In the gearbox of a toy robot, this gear takes the drive from an upright motor round the corner and hands it to a spur wheel. It spins freely on a fixed 2 mm steel pin. Measured along that pin from the gearbox's middle plane, a rib ends at 0.7 mm and the next gear on the pin starts at 11.6. The motor's axis crosses the pin at right angles at 8 mm; its pinion has 10 teeth of module 0.5 and a tip radius of 3.05, and covers 4.5 to 7.3 mm out from the pin's axis. The reduction here is 2.4:1. The spur wheel has 30 teeth of module 0.5 with a profile shift of -0.3, lies at 7.3 to 10.3 mm, and sits at 10.5 mm centres. The motor runs at up to 4400 rpm and stalls at 4.3 mN m. Light grease, indoor use, 100,000 a year.

The gear needs 24 crown teeth and a spur pinion on one body. Acetal runs well on steel with little grease, and one injection moulding gives both sets of teeth in line.

The crown teeth are straight-sided, 1.05 mm high, and lie 5.7 to 6.65 mm from the axis. That is well inside the band the motor pinion covers, so the motor's height isn't critical. Their floor, at 4.8 mm, leaves 0.15 mm under the pinion's tips. At stall they carry 4.3 / 2.5 = 1.7 N, which a 1.4 mm disc backs up.

The spur pinion has 12 teeth. A shift of +0.3 just avoids undercut and, with the wheel's -0.3, keeps the 10.5 mm centres. It runs to 10.5 mm, past the wheel's far face. A 4.2 mm collar then takes end thrust at a small radius. The ends stand at 0.8 and 11.5 mm, 0.1 off each neighbour, and the bore is 2.1.

The model, in FreeCAD:

```python
"""Crown gear. z is the distance from the gearbox's middle plane: hub, crown wheel, pinion, collar."""

import math
import FreeCAD as App
import Part
from FreeCAD import Vector

GEAR_MODULE = 0.5
GEAR_SHIFT = 0.3
MOTOR_TEETH = 10
CROWN_TEETH = 24
PINION_TEETH = 12
GEAR_BORE = 2.1
CROWN_SPAN = (0.8, 11.5)
CROWN_ROOT = 0.7  # under the pitch line
CLUTCH_SPAN = (7.2, 13.8)
CLUTCH_WHEEL_W = 3
THRUST_D = 4.2
MOTOR_X = 8
Z = Vector(0, 0, 1)


def teeth(module, count, shift=0, backlash=0.06, addendum=1, gap_first=False, z=0):
    """A 20 degree involute outline with rounded roots, and a tooth, or a gap, on +x."""
    pitch_r, angle = module * count / 2, math.radians(20)
    base_r, tip_r, root_r = pitch_r * math.cos(angle), pitch_r + module * (shift + addendum), pitch_r + module * (shift - 1.25)

    def half_tooth(r):
        roll = math.acos(min(base_r / r, 1))
        thickness = module * (math.pi / 2 + 2 * shift * math.tan(angle)) - backlash
        return thickness / 2 / pitch_r + math.tan(angle) - angle - math.tan(roll) + roll

    start = max(base_r, root_r + 0.4 * module)
    flank = [(r, half_tooth(r)) for r in (start + (tip_r - start) * k / 2 for k in range(3))]
    flare = min(0.26 * module / root_r, 0.8 * (math.pi / count - flank[0][1]))
    side = [(root_r, flank[0][1] + flare), (root_r + 0.35 * (start - root_r), flank[0][1] + 0.3 * flare), *flank]
    points = []
    for k in range(count):
        middle = 2 * math.pi * (k + 0.5 * gap_first) / count
        tooth = [(r, middle - half) for r, half in side] + [(r, middle + half) for r, half in reversed(side)]
        points.append([Vector(r * math.cos(a), r * math.sin(a), z) for r, a in tooth])
    edges = []
    for tooth, following in zip(points, points[1:] + points[:1]):
        edges += [
            Part.Arc(*tooth[0:3]).toShape(),
            Part.Arc(*tooth[2:5]).toShape(),
            Part.makeLine(tooth[4], tooth[5]),
            Part.Arc(*tooth[5:8]).toShape(),
            Part.Arc(*tooth[7:10]).toShape(),
            Part.makeLine(tooth[9], following[0]),
        ]
    return Part.Face(Part.Wire(edges))


CROWN_PITCH_X = MOTOR_X - GEAR_MODULE * MOTOR_TEETH / 2

radius, root, tip = GEAR_MODULE * CROWN_TEETH / 2, CROWN_PITCH_X - CROWN_ROOT, CROWN_PITCH_X + 0.35
back = root - 1.4

hub = Part.makeCylinder(4.4 / 2, back - CROWN_SPAN[0], Vector(0, 0, CROWN_SPAN[0]))
hub = hub.makeChamfer(0.5, [e for e in hub.Edges if abs(e.CenterOfMass.z - CROWN_SPAN[0]) < 0.01])
wheel = Part.makeCylinder(radius + 0.7, root - back, Vector(0, 0, back))

x = radius - 0.3
outline = Part.makePolygon([
    Vector(x, 0.5, root),
    Vector(x, 0.15, tip),
    Vector(x, -0.15, tip),
    Vector(x, -0.5, root),
    Vector(x, 0.5, root),
])
tooth = Part.Face(outline).extrude(Vector(0.95, 0, 0))
crown = [tooth.rotated(Vector(0, 0, 0), Z, (k + 0.5) * 360 / CROWN_TEETH) for k in range(CROWN_TEETH)]

pinion = teeth(GEAR_MODULE, PINION_TEETH, GEAR_SHIFT, z=root).extrude(Z * (CLUTCH_SPAN[0] + CLUTCH_WHEEL_W + 0.3 - root))
collar = Part.makeCylinder(THRUST_D / 2, 2, Vector(0, 0, CROWN_SPAN[1] - 2))
bore = Part.makeCylinder(GEAR_BORE / 2, CROWN_SPAN[1])

result = wheel.multiFuse([hub, *crown, pinion, collar]).cut(bore).removeSplitter()
Part.show(result)
```
